Air crosses an incubator's chamber from right to left. This is the left chamber wall, with a 34.5 mm return space behind it. Heights are from the chamber floor, depths from mid-chamber.

- Chamber 1,524 mm high; 666 mm between front and back walls.
- Posts behind it have screw holes at depths ±317, heights 102, 762 and 1,422.
- Floor and ceiling plates, 1 mm thick, screw to it 10.5 mm inside its face, at depths ±90 and ±270. The floor comes out for cleaning.
- Shelf rails hang on two studs 584 mm apart: 5 mm shank, 8 mm head. They reset without tools, in steps of 60 mm or less, and must hold when a shelf is drawn forward. Each of three rails bears 80 N.
- Access port: 60.3 mm, at height 1,134, depth 0.
- A filling funnel hangs here, its 8 mm hose passing 266 mm forward.
- Condensation, 70% ethanol.
- 400 a year.

This wall must pass air everywhere and still carry shelves. It is 1 mm stainless 304, perforated on a turret punch because standard punches make its nearly 1,200 holes without a dedicated tool, then folded and passivated.

The 1,072 air holes of 11 mm at 25.4 mm pitch open 1,072 × 95 mm² = 0.10 m², a tenth of the face. 

Hanging slots repeat at 27 levels, 50.8 mm apart. The rear stud enters an 11 mm hole and slides 10 mm forward into a level slot, whose upper edge holds it down when a shelf is drawn out. The front stud then drops 18 mm down an upright slot, which stops the rail sliding back. Slots 5.6 mm wide retain the 8 mm heads. With the shelf home, bearing pressure is 40 N / (5 × 1 mm) = 8 MPa. With it half out, its load lies 325 mm ahead of mid-chamber and the front stud bears 80 N × (325 + 292) / 584 = 85 N, or 17 MPa; 304 yields at about 200 MPa.

Lips folded inward at both ends carry the floor and ceiling plates: the lower one has holes for M4 clinch nuts, as the floor is removed repeatedly. Each level has two 19 mm holes; the front one passes the hose.

The model, in build123d:

```python
"""Left chamber wall. A shelf rail's rear stud is drawn forward into a level slot, which holds it down; its front stud then drops into an upright one.
The solid's z is measured from the ground under the cabinet, with the chamber floor at z = 201; y is depth from mid-chamber, positive toward the front; x points out of the chamber."""

from math import hypot
from build123d import *

UP = (0, 0, 1)
DOWN = (0, 0, -1)
BACK = (0, 1, 0)
RIGHT = (1, 0, 0)
CUT, HANDS = Mode.SUBTRACT, (-1, 1)
CLEAR, PILOT = 5, 3.2  # holes for 4.2 tapping screws
CLINCH = {4: (5.4, 7.9, 2), 6: (8.7, 11, 4)}  # self-clinching nuts: hole, across, high
PORT_Z = 1335
PORT_BORE = 60.3
LINER_T = 1
LINER_Y = (20, 687)
BACK_WALL = LINER_Y[1] - LINER_T
MID_Y = (LINER_Y[0] + BACK_WALL) / 2
ROOM_X, ROOM_Z = 393.5, (201, 1725)  # 787 x 1524 clear
MID_Z, DUCT_X, DUCT_D, DUCT_LIP = sum(ROOM_Z) / 2, ROOM_X + LINER_T, 664, 22
AIR_HOLE, AIR_PITCH, AIR_GRID, END_HOLE, END_Y = 11, 25.4, (20, 54), 19, 266
LEVELS = 27
LEVEL_PITCH = 50.8
LEVEL_Z = 994
KEYHOLE_Y = 292
STUD_D = 5
STUD_SLIDE = 10
STUD_DROP = 18


def seats(out, points):
    """Places whose z axis points out of the work, as a screw's does."""
    return [Plane(p, x_dir=BACK if out[0] else RIGHT, z_dir=out).location for p in points]


WALLS = [Pos(0, MID_Y) * Rot(0, 0, angle) for angle in (180, 0)]  # the left wall's axes are turned round
DUCT_HOLES = [(s * 317, MID_Z + z) for s in HANDS for z in (-660, 0, 660)]
LIP_HOLES = [(s * 383, MID_Y + y) for s in HANDS for y in (-270, -90, 90, 270)]
FLOOR_SCREWS, TOP_SCREWS = seats(UP, [(*p, ROOM_Z[0]) for p in LIP_HOLES]), seats(DOWN, [(*p, ROOM_Z[1]) for p in LIP_HOLES])


def about(size, middle=0):
    return middle - size / 2, middle + size / 2


def holes(places, d, reach=10, within=Location()):
    with Locations(*[within.inverse() * p for p in places]):
        Cylinder(d / 2, 2 * reach, mode=CUT)


def fold(axis, span, corners, t, radius=None):
    """Bent sheet along an axis, through its outer corners; the inner radius is one thickness unless given."""
    plane = {"X": Plane.YZ.offset(span[0]), "Y": Plane.XZ.offset(-span[1]), "Z": Plane.XY.offset(span[0])}[axis]
    a, b, c = map(Vector, corners[:3])
    outer = [Vector(p) for p in (corners if (b - a).cross(c - b).Z > 0 else corners[::-1])]
    left = [Vector(UP).cross(q - p).normalized() for p, q in zip(outer, outer[1:])]
    inner = [p + (m + n) * t / (1 + m.dot(n)) for p, m, n in zip(outer, left[:1] + left, left + left[-1:])]
    with BuildSketch(plane) as section:
        Polygon(*outer, *inner[::-1], align=None)
        for points, r in (outer, (radius or t) + t), (inner, radius or t):
            fillet([section.vertices().sort_by_distance(p)[0] for p in points[1:-1]], r)
    extrude(section.sketch, span[1] - span[0], dir=plane.z_dir)


hand = -1

(z0, z1), lip = about(ROOM_Z[1] - ROOM_Z[0] + 4 * LINER_T, MID_Z), DUCT_X - DUCT_LIP

def grid(across, pitch, columns, rows):
    return [g.position + (0, LEVEL_Z) for g in GridLocations(across, pitch, columns, rows).local_locations]

play, back = 0.3, hand * STUD_SLIDE
with BuildSketch() as front:
    SlotCenterPoint((0, STUD_DROP / 2), (0, 0), STUD_D + 2 * play)
    SlotCenterPoint((back / 2, STUD_DROP), (0, STUD_DROP), AIR_HOLE)
with BuildSketch() as rear:
    SlotCenterPoint((0.4 * back, 0), (back, 0), STUD_D + 2 * play)
    with Locations((back, 0)):
        Circle(AIR_HOLE / 2)
rounds = [(AIR_HOLE, at) for at in grid(AIR_PITCH, AIR_PITCH, *AIR_GRID) if hypot(at.X, at.Y - PORT_Z) > PORT_BORE / 2 + AIR_HOLE]
rounds += [(END_HOLE, at) for at in grid(2 * END_Y, LEVEL_PITCH, 2, LEVELS)] + [(PORT_BORE, (0, PORT_Z))] + [(CLEAR, at) for at in DUCT_HOLES]
openings = [Pos(at) * Wire.make_circle(d / 2) for d, at in rounds]
openings += [Pos(at + (0, play)) * (rear if at.X * hand > 0 else front).wire() for at in grid(2 * KEYHOLE_Y, LEVEL_PITCH, 2, LEVELS)]
web = Face(Pos(0, MID_Z) * Wire.make_rect(DUCT_D, z1 - z0 - 4 * LINER_T), openings)
with BuildPart() as p:
    for z, inward in (z0, 1), (z1, -1):
        fold("Y", about(DUCT_D), [(lip, z), (DUCT_X, z), (DUCT_X, z + inward * 10)], LINER_T)
    holes(FLOOR_SCREWS[4:], CLINCH[4][0], 3, WALLS[1])
    holes(TOP_SCREWS[4:], PILOT, 3, WALLS[1])
    add(Solid.extrude(Plane.YZ.offset(ROOM_X) * web, (LINER_T, 0, 0)))

result = p.part
```
